The spring catch of a server bezel needs a back cover that guides it, stops it and carries its load into the bezel.

Datum: key lock axis, chassis front at z = 0; x toward the rack's centre.

- Catch: 20.6 mm wide at z 7.5, narrowing by 2° a side to its sole at z 1.6. Its inner end rests at x 11 and must stop after 4.5 mm.
- Spring: 4.5 mm outside, on a 3 mm rod along z 7.5. It needs a seat at x 23, which the rod passes through.
- Housing ears lie against the cover at z 11.6. M2.5 screws pass at (−3, ±16) into 5 mm bosses of the bezel, which end on the ears' far side; 2.4 mm dowels stand at (3, ±16).
- Server ear: inner face at x −9.5. Leave 0.3 mm of play, and lead the ear in when the bezel arrives 1.5 mm off.

The cover rests on the chassis and drains static to it. A tug presses the catch backward with 200 N at x −11.4. Quantity: 200,000 a year.

The cover has to conduct and to carry the tug, so it is die-cast zinc, passivated and unpainted.

It is an open tray with 1.4 mm walls and floor, resting on the chassis. The sides follow the catch's 2° draft with 0.2 mm of play each. Behind the catch the tray steps in to a narrow spring channel; that shoulder is the inner stop. A slide in the die cores the 3.3 mm hole in the spring's seat.

Two ears take the screws and fit over the dowels. The tug acts 8.4 mm outboard of the screws, and cover and housing pry together on the bosses' inner edges, 2.5 mm the other way, so each screw carries about (200 + 200 × 8.4 / 2.5) / 2 = 440 N. The front edge is the weak spot: an estimated 190 MPa against a yield of 220, to be tested.

The front is open for the catch. Its lower edge has a 1.2 mm chamfer, which with the end play takes up the 1.5 mm.

The model, in FreeCAD:

```python
"""Latch cover."""

import FreeCAD as App
import Part
from FreeCAD import Vector
from math import radians, sqrt, tan

DRAFT, CORE_DRAFT, ROOT_R = 1, 2, 0.5
PLAY = 0.2
INSERT_W = 37.8
CLEAR_D = 2.8
BOSS_Z = 13
EAR_X = 212.5
NOSE_TOP = 7.5
END_PLAY, COVER_LEAD_IN = 0.3, 1.2  # between the server's ear and the cover; the cover's chamfer
LOCK_X = -203
LATCH_WALL = 1.4
STROKE = 4.5
SLIDER_W = 20.6
SLIDER_TAIL = 11
ROD_L = 18
ROD_HOLE = 3.3
LATCH_SCREWS, EAR_START, EAR_L = [(-3, -16), (-3, 16)], -7.5, 13.5
DOWELS, DOWEL_D = [(3, -16), (3, 16)], 2.4  # they hold the cover against the spring until it is screwed on
SPRING_D = 4.5
SPRING_L = 12
COVER_TOP = BOSS_Z - LATCH_WALL
FRONT = -EAR_X - LOCK_X  # the latch's side toward the ear
SPRING_SEAT = SLIDER_TAIL + SPRING_L


def rise(run, angle):
    return run * tan(radians(angle))


def rounded(points, radii, z):
    """A polygon at height z with a radius at each corner between its first and last points."""
    corners = [Vector(x, y, z) for x, y in points]
    edges = []
    last = corners[0]
    for before, corner, after, radius in zip(corners, corners[1:], corners[2:], radii[1:]):
        back, ahead = (before - corner).normalize(), (after - corner).normalize()
        start, end = corner + back * radius, corner + ahead * radius
        middle = corner + (back + ahead) * (radius * (1 - sqrt(0.5)))
        edges += [Part.LineSegment(last, start).toShape(), Part.Arc(start, middle, end).toShape()]
        last = end
    edges.append(Part.LineSegment(last, corners[-1]).toShape())
    edges.append(Part.LineSegment(corners[-1], corners[0]).toShape())
    return Part.Wire(edges)


def latch_ears():
    plate = Part.makeBox(
        EAR_L, INSERT_W, LATCH_WALL, Vector(EAR_START, -INSERT_W / 2, COVER_TOP - LATCH_WALL)
    )
    return plate.makeFillet(2, [edge for edge in plate.Edges if edge.BoundBox.ZLength > LATCH_WALL / 2])


def cover_outline(grow, z, spread=0):
    """The slider's guide, the shoulder that stops it, and the spring's channel; it runs on past the front.

    The spread is what the draft adds on each side at height z.
    """
    lean = rise(NOSE_TOP - LATCH_WALL, CORE_DRAFT)
    out = grow + spread
    wide, narrow = SLIDER_W / 2 - lean + PLAY + out, SPRING_D / 2 + 0.7 + out
    stop, seat = SLIDER_TAIL + STROKE - lean + out, SPRING_SEAT - lean + rise(SPRING_D / 2, CORE_DRAFT) + out
    side = [(2 * FRONT, -wide), (stop, -wide), (stop, -narrow), (seat, -narrow)]
    radii = [0, 0.8 + out, ROOT_R - spread, 0.6 + out]
    return rounded(side + [(x, -y) for x, y in side[::-1]], radii + radii[::-1], z)


def tapered(grow, start, end):
    """The cover's outline drawn along z from start to end, widening by the core's draft."""
    sections = [cover_outline(grow, start), cover_outline(grow, end, rise(end - start, CORE_DRAFT))]
    return Part.makeLoft(sections, True, True)


def cover_hollow():
    hollow = tapered(0, LATCH_WALL, COVER_TOP)
    floor = min(hollow.Faces, key=lambda face: face.CenterOfMass.z)
    return hollow.makeFillet(ROOT_R, floor.Edges)


def cover_front():
    """What lies before the cover's drafted front and its chamfer."""
    front = FRONT + END_PLAY
    points = [
        (front + 2 * COVER_LEAD_IN, -COVER_LEAD_IN),
        (front, COVER_LEAD_IN),  # it leads the ear's edge on to the nose's ramp
        (front + rise(BOSS_Z - COVER_LEAD_IN, DRAFT), BOSS_Z),
        (3 * FRONT, BOSS_Z),
        (3 * FRONT, -COVER_LEAD_IN),
    ]
    outline = Part.makePolygon([Vector(x, -INSERT_W, z) for x, z in points + points[:1]])
    return Part.Face(outline).extrude(Vector(0, 2 * INSERT_W, 0))


def rod_hole():
    """The hole in the spring's seat; it widens outward."""
    return Part.makeCone(
        ROD_HOLE / 2,
        ROD_HOLE / 2 + rise(ROD_L, CORE_DRAFT),
        ROD_L,
        Vector(SPRING_SEAT - PLAY, 0, NOSE_TOP),
        Vector(1, 0, 0),
    )


# the corners between the ears' undersides and the walls
ear_roots = App.BoundBox(
    EAR_START, -INSERT_W / 3, COVER_TOP - LATCH_WALL - 0.1,
    EAR_START + EAR_L, INSERT_W / 3, COVER_TOP - LATCH_WALL + 0.1,
)

cover = tapered(LATCH_WALL, 0, COVER_TOP).fuse(latch_ears()).removeSplitter()
cover = cover.makeFillet(2 * ROOT_R, [edge for edge in cover.Edges if ear_roots.isInside(edge.CenterOfMass)])
cover = cover.cut(cover_hollow()).cut(rod_hole()).cut(cover_front())
for places, diameter in [(LATCH_SCREWS, CLEAR_D), (DOWELS, DOWEL_D + PLAY / 2)]:
    for x, y in places:
        cover = cover.cut(Part.makeCylinder(diameter / 2, LATCH_WALL, Vector(x, y, COVER_TOP - LATCH_WALL)))

result = cover
Part.show(result)
```
